- Needed: 1,000 a year of the rear half of a three-planet carrier. Heights run from its joint with the front half.
- Front half: three M3 screws on a 25 mm circle, midway between the planets, enter by 5.6 mm. A bearing's inner ring, 30 mm bore and 32 mm face, ends at height 0 and must be trapped.
- Planets: 15.92 mm across, on 10.2 mm radius. With their washers they fill 0 to 8 mm and mesh outside with a ring gear, 34.8 mm across its tips.
- Planet pins, 4 m6, end at 10.6 mm and need support here, fitted by hand.
- A 6 mm sun shaft runs through the middle.
- Main bearing 30 x 37 x 4, from 8 to 12 mm, tight inside.
- Rotor bearing, 14 mm outside, from 8.5 to 12.5 mm, slides in from behind.
- Rotor spokes at 13.5 mm.
- Loads at stall: about 405 N from each pin; 413 N on the main bearing. Greased.

The planets must pass outward to the ring gear, so this half is a 4 mm disc with three 8 mm posts between them. It is turned from 7075-T6. Both bearing seats come from one chucking, which keeps the rotor concentric with the output.

Milling three 17 mm pockets leaves the posts and clears the planets by 0.5 mm. Each post keeps 1.5 mm of metal between its M3 thread and the pocket. The posts are 32 mm across outside, so their ends bear on the front bearing's inner ring over about 0.6 mm, inside the chamfers, and trap it.

The pin holes are reamed 0.02 mm over size, so the disc slides on to three pins at once. They are blind, 3.2 mm deep, and keep the grease in. The main bearing presses on a 30.01 mm seat; the rotor bearing slips into 14.01 mm against a 0.5 mm shoulder.

The part in FreeCAD (millimetres):

```python
"""Rear carrier."""

import math
import FreeCAD as App
import Part
from FreeCAD import Vector

BACK_AT = 19.5  # rear face of the carrier and of the ring gear; all _AT levels run from the front half's outer face, 7.5 before the joint, where z = 0
GEARS_AT = 7.5
REAR_AT = 15.5
EDGE, LEAD = 0.2, 0.3  # broken edges, lead-in chamfers
M3 = dict(d=3, pitch=0.5, head=5.5, high=3, key=2.5, clear=3.2, bore=5.8)
DRILL_POINT = 140
BIG_D = 30
BIG_B = 4
BIG_INNER = 32
HUB_BEARING_OD = 14
REAR_BIG_AT = BACK_AT - BIG_B
REAR_SMALL_AT = 16
REAR_SHOULDER_D = 12.5
SEAT_PRESS = 0.01
SLIP = 0.01
BIG_SEAT_D = BIG_D + SEAT_PRESS
REAR_SMALL_SEAT = HUB_BEARING_OD + SLIP
PLANETS = 3
PIN_R = 10.2
PIN_D = 4
FLANGE_PCD = 25
POST_TAP, POST_DRILL, POST_BORE, POCKET_D = 6.5, 8, 17, 17
PIN_SLIP = 0.02
REAM_STOCK = 0.2
PIN_REAM = 2.7
PIN_DRILL = 3.2
PIN_PILOT_D = PIN_D - REAM_STOCK
POST_L, CARRIER_L = REAR_AT - GEARS_AT, BACK_AT - GEARS_AT


def broken(corners):
    """The points of a closed section (r, z); a third number chamfers that corner."""
    points = []
    for before, here, after in zip(corners[-1:] + corners, corners, corners[1:] + corners[:1]):
        if len(here) == 2:
            points.append(here)
            continue
        for other in (before, after):
            share = here[2] / math.dist(here[:2], other[:2])
            points.append(tuple(here[k] + (other[k] - here[k]) * share for k in (0, 1)))
    return points


def section(corners):
    points = [Vector(r, 0, z) for r, z in broken(corners)]
    return Part.Face(Part.makePolygon(points + points[:1]))


def turned(corners):
    """The section revolved about the z axis."""
    return section(corners).revolve(Vector(0, 0, 0), Vector(0, 0, 1), 360)


def drilled(thread, tap, drill):
    """A blind tapped hole from z = 0 upward: thread, core hole and the drill's point."""
    major, core = thread["d"] / 2, (thread["d"] - thread["pitch"]) / 2
    point = core / math.tan(math.radians(DRILL_POINT / 2))
    return turned([(0, 0), (major, 0), (major, tap), (core, tap), (core, drill), (0, drill + point)])


def reamed(d, pilot_d, ream, drill, lead):
    """A blind pin hole from z = 0 upward: lead-in, reamed seat and flat-bottomed pilot hole."""
    return turned([(0, 0), (d / 2 + lead, 0), (d / 2, lead), (d / 2, ream), (pilot_d / 2, ream), (pilot_d / 2, drill), (0, drill)])


def polar(radius, count, start=0, z=0):
    """Evenly spaced points on a circle about the z axis."""
    angles = [math.radians(start + 360 * i / count) for i in range(count)]
    return [Vector(radius * math.cos(a), radius * math.sin(a), z) for a in angles]


CARRIER_SEAT_Z, CARRIER_SMALL_Z = REAR_BIG_AT - GEARS_AT, REAR_SMALL_AT - GEARS_AT

carrier = turned([
    (POST_BORE / 2, 0), (BIG_INNER / 2, 0, EDGE), (BIG_INNER / 2, CARRIER_SEAT_Z), (BIG_SEAT_D / 2, CARRIER_SEAT_Z), (BIG_SEAT_D / 2, CARRIER_L, LEAD),
    (REAR_SMALL_SEAT / 2, CARRIER_L, LEAD), (REAR_SMALL_SEAT / 2, CARRIER_SMALL_Z), (REAR_SHOULDER_D / 2, CARRIER_SMALL_Z),
    (REAR_SHOULDER_D / 2, POST_L), (POST_BORE / 2, POST_L)])

# planet pockets and blind pin holes
seat = reamed(PIN_D + PIN_SLIP, PIN_PILOT_D, PIN_REAM, PIN_DRILL, LEAD)
carrier = carrier.cut([Part.makeCylinder(POCKET_D / 2, POST_L, p) for p in polar(PIN_R, PLANETS)])
carrier = carrier.cut([seat.translated(p) for p in polar(PIN_R, PLANETS, z=POST_L)])

hole = drilled(M3, POST_TAP, POST_DRILL)
carrier = carrier.cut([hole.translated(p) for p in polar(FLANGE_PCD / 2, PLANETS, 180 / PLANETS)])

result = carrier.removeSplitter()
Part.show(result)
```
